The head of a bird-shaped field robot needs a beak that can be seen from a few metres away.

- Datum: the centre of a flat, round seat sunk in the head, with z pointing out of it.
- The seat's recess is 12.6 mm across. The ball of the head, radius 27 mm, bulges 1.5 mm above the seat at its middle.
- A blind hole in the seat's centre is 4.6 mm across before paint and 4 mm deep. The part is located by it and glued.
- Hands reach round the head when the robot is lifted, so there may be no sharp point.
- It is outdoors all season, in sun and muddy water.
- Quantity: 20 a year.

A plain cone reads as a beak and is easy to paint red. It is printed in resin, which comes out smooth enough for paint at this size and needs no tool.

The root is 12 mm across, 0.3 mm clear of the recess all round, so paint on both pieces does not jam it and the joint line is hidden below the head's surface. The cone is 15 mm long, which leaves most of it standing out of the ball. It narrows to 1.4 mm at the tip, whose edge is rounded by 0.63 mm so that it does not prick a hand.

A 4 mm peg, 3 mm long, centres it. The hole is 1 mm deeper, so surplus glue has somewhere to go and the cone's base still meets its seat. A 0.3 mm chamfer leads the peg in.

CAD program (FreeCAD, mm):

```python
"""Beak."""

import FreeCAD as App
import Part
from FreeCAD import Vector

BEAK_D = 12
BEAK_L = 15
BEAK_TIP = 0.7
PEG_D = 4
PEG_L = 3
EDGE = 0.3

beak = Part.makeCone(BEAK_D / 2, BEAK_TIP, BEAK_L)
tip_edges = [e for e in beak.Edges if abs(e.CenterOfMass.z - BEAK_L) < 1e-3]
beak = beak.makeFillet(BEAK_TIP * 0.9, tip_edges)

peg = Part.makeCylinder(PEG_D / 2, PEG_L, Vector(0, 0, -PEG_L))
beak = beak.fuse(peg).removeSplitter()
peg_edges = [e for e in beak.Edges if abs(e.CenterOfMass.z + PEG_L) < 1e-3]
beak = beak.makeChamfer(EDGE, peg_edges)

result = beak
Part.show(result)
```
